On a drone's deck stands a 4 mm carbon rod that carries a satellite receiver and compass, and this part holds the rod upright over the midpoint of two M2.5 screws 20 mm apart. On one side the deck ends 5.5 mm from the line through the screws. Heights count from the deck: the rod starts at 4 mm, and a nut with M10 × 1 thread and 14 mm outside diameter slides down over the rod to 3.4 mm, where its inner cone, at 30° to the axis, narrows from 8 mm at 20.3 mm to 4.2 mm at 23.6 mm. The load is 25 g at 110 mm, at 3 g sideways, the rod must come out for repair, and the part must not be magnetic; 200 a year.

A rod that must come out, yet not rock, asks for a collet. Aluminium 6061-T6 is non-magnetic and springs well enough. Post, thread and collet are turned in line, then flats, holes and slits are milled.

The flange is 2 mm thick, 28 mm long and 14 mm wide. Sideways the load gives 0.74 N × 110 mm = 81 N mm. The flange's half width is 7 mm, but on one side it overhangs the deck's edge by 1.5 mm. Over the 5.5 mm that bear there, that is 15 N on two screws.

The bore holds the rod for almost 19 mm. Two crossed slits, 1.5 mm wide, make four jaws. They spring at a 6 mm neck, where the wall is only 1 mm, and their 7.5 mm heads carry the 30° cone. That head is smaller than the nut's thread, so the nut drops over it. The M10 × 1 thread runs up to 15 mm, above an 8.5 mm relief.

The model, in build123d:

```python
"""Mast foot."""

from math import radians, tan
from build123d import *

M25_CLEAR = 2.7
ARM_SCREW_Y = 10
DRILL_POINT = 0.3  # times the diameter
MAST_D = 4
MAST_SEAT_Z = 4
MAST_FLANGE_D, MAST_FLANGE_W, MAST_FLANGE_T = 28, 14, 2
MAST_THREAD, MAST_THREAD_Z, MAST_RELIEF_D = 10, (4.5, 15), 8.5  # M10 x 1
COLLET_D, COLLET_TIP_D, COLLET_ANGLE, SLIT_W, SLIT_Z = 7.5, 5, 30, 1.5, 15.5
COLLET_NECK_D, COLLET_NECK_Z = 6, 19.5  # the four jaws spring here
MAST_NUT_Z = 3.4
MAST_NUT_BORE = (9, 16)
UP = (Align.CENTER, Align.CENTER, Align.MIN)


def outline(points):
    """The face inside a closed line through the points."""
    return Face(Wire.make_polygon(points))


def turned(points):
    """A round body about z from its half section (radius, height)."""
    return Solid.revolve(outline([(r, 0, z) for r, z in points]), 360, Axis.Z)


def collet_z(d):
    """Height above the deck at which the nut's cone has this diameter."""
    return MAST_NUT_Z + MAST_NUT_BORE[1] + (MAST_NUT_BORE[0] - d) / 2 / tan(radians(COLLET_ANGLE))


r, (low, high), top = MAST_THREAD / 2, MAST_THREAD_Z, collet_z(COLLET_TIP_D)
with BuildPart() as foot:
    add(turned([(0, 0), (MAST_FLANGE_D / 2, 0), (MAST_FLANGE_D / 2, MAST_FLANGE_T), (MAST_RELIEF_D / 2, MAST_FLANGE_T), (MAST_RELIEF_D / 2, low), (r, low), (r, high - 0.75),
                (r - 0.75, high), (COLLET_NECK_D / 2, high), (COLLET_NECK_D / 2, COLLET_NECK_Z), (COLLET_D / 2, COLLET_NECK_Z), (COLLET_D / 2, collet_z(COLLET_D)),
                (COLLET_TIP_D / 2, top), (MAST_D / 2, top), (MAST_D / 2, MAST_SEAT_Z), (0, MAST_SEAT_Z - DRILL_POINT * MAST_D)]))
    Box(MAST_FLANGE_W, 2 * MAST_FLANGE_D, 2 * top, align=UP, mode=Mode.INTERSECT)
    with Locations((0, -ARM_SCREW_Y), (0, ARM_SCREW_Y)):
        Hole(M25_CLEAR / 2)
    with Locations((0, 0, SLIT_Z)):
        Box(MAST_THREAD, SLIT_W, top, align=UP, mode=Mode.SUBTRACT)
        Box(SLIT_W, MAST_THREAD, top, align=UP, mode=Mode.SUBTRACT)

result = foot.part
```
